The speed controller of each drone motor sits in a milled housing that is open below. Close it, and give the controller something to be bonded to. Four per aircraft, 1,600 a year.

Seen from above, with the rotor's axis as origin and x outward along the arm: the housing's outline runs from x = -78 to 42 mm, is 56 mm wide and has 6 mm corner radii. A flat-topped clamp saddle, reaching from x = -42 to 42, lies beneath. Four M4 screws at x = ±22, y = ±23.5 pull saddle, your part and housing together. The controller covers x = -42 to 36 and is 35 mm wide. Its leads go down into the arm through a 32 x 15 mm rounded slot in the saddle, centred at x = -16.

The controller gives off heat. Motor leads enter above the inner end, where rain and rinse water can follow them in.

Over the saddle, the screws squeeze this part flat between two metal faces. Its inner 36 mm reach past the saddle with nothing beneath, but carry only their own weight and a little water. So it needs little strength of its own. A flat 1.21 mm sheet of 5052 is enough. It resists wet fertiliser, conducts the controller's heat into saddle and housing, and adds little height to the pod.

The outline follows the housing, so no ledge collects dirt. The four 4.5 mm holes give the M4 screws play, and the lead slot matches the saddle's.

Water comes in at the inner end. There I put two 3 mm drain holes at x = -71, 20 mm to each side. They lie beyond the saddle's end at x = -42, so they open to the air and not onto metal, and they are clear of the controller.

All features are flat, so the part is laser-cut in one pass. Tumbling takes the burr off the lead slot before anodising.

The part in CadQuery (millimetres):

```python
"""Pod floor."""

import cadquery as cq

CLEAR = {3: 3.4, 4: 4.5, 5: 5.5, 6: 6.6}  # clearance holes, ISO 273 medium
DRAIN_D = 3
POD_W = 56
POD_DRAINS = [(-71, -20), (-71, 20)]
CLAMP_SCREWS = [(x, y) for x in (-22, 22) for y in (-23.5, 23.5)]
POD_FLOOR_T = 1.21
POD_X = (-78, 42)
LEAD_SLOT_X, LEAD_SLOT = -16, (32, 15)

floor = (
    cq.Workplane("XY")
    .center(sum(POD_X) / 2, 0)
    .rect(POD_X[1] - POD_X[0], POD_W)
    .extrude(POD_FLOOR_T)
    .edges("|Z")
    .fillet(6)
)

floor = (
    floor.faces(">Z")
    .workplane(origin=(0, 0, POD_FLOOR_T))
    .pushPoints(CLAMP_SCREWS)
    .hole(CLEAR[4])
    .pushPoints(POD_DRAINS)
    .hole(DRAIN_D)
    .pushPoints([(LEAD_SLOT_X, 0)])
    .slot2D(*LEAD_SLOT)
    .cutThruAll()
)

result = floor
```
